A household dock shows its state with one small light in its front wall. Design the piece that brings the light to the surface.

- The wall is 3 mm thick and leans back by 0.55° as it rises, with an upright slit 2.2 wide and 8 high whose ends are round.
- Behind it goes a flat lamp, 6 x 10 mm, which is to be bonded to this piece.
- From outside, the light should fill the slit and lie flush, with no ledge for dust.
- It is fitted from inside the housing before the lamp's lead is plugged in.
- There are 7 mm of free depth behind the wall.
- Owners wipe the front with a damp cloth.
- 60,000 a year.

To fill the slit with light, the guide has to fill it with material. A tongue 2.1 x 7.9 mm goes through the wall with 0.05 mm of room on every side and ends flush with the front, so a cloth finds no edge.

Behind the wall it widens into a flange 8 x 12 mm and 1.6 thick. The flange stops the tongue at the right depth, is glued to the wall's inside, and gives the 6 x 10 lamp a flat face with 1 mm to spare all round. It also spreads the light a little before it enters the tongue.

I mould it in grey polycarbonate, which passes the light and stands wiping and a fingertip. Everything steps down in one direction, from flange to tongue, so the mould is two plain halves. A push from outside loads the glue, but the flange's 79 mm² round the slit is ample for a light that nobody needs to press.

The part in CadQuery (millimetres):

```python
"""Light guide, drawn in its place in the dock: the origin is on the floor under the dock's centre, z is up and the front faces -y.
The wall leans back as it rises: by 0.1 at the middle of the slit, and by 0.17 at the flange's upper edge, which meets it first."""

import cadquery as cq

DOCK_D = 158
DOCK_WALL = 3
LAMP_Z, LAMP_W, LAMP_H = 145, 2.2, 8

LAMP_BACK = DOCK_WALL + 0.17 - DOCK_D / 2

lamp_slit = (
    cq.Workplane("XZ", origin=(0, LAMP_BACK, LAMP_Z))
    .slot2D(LAMP_H - 2 * 0.05, LAMP_W - 2 * 0.05, 90)
    .extrude(LAMP_BACK - (0.1 - DOCK_D / 2))
)

flange = (
    cq.Workplane("XZ", origin=(0, LAMP_BACK, LAMP_Z))
    .rect(8, 12)
    .extrude(-1.6)
    .edges("|Y")
    .fillet(1)
)

result = flange.union(lamp_slit)
```
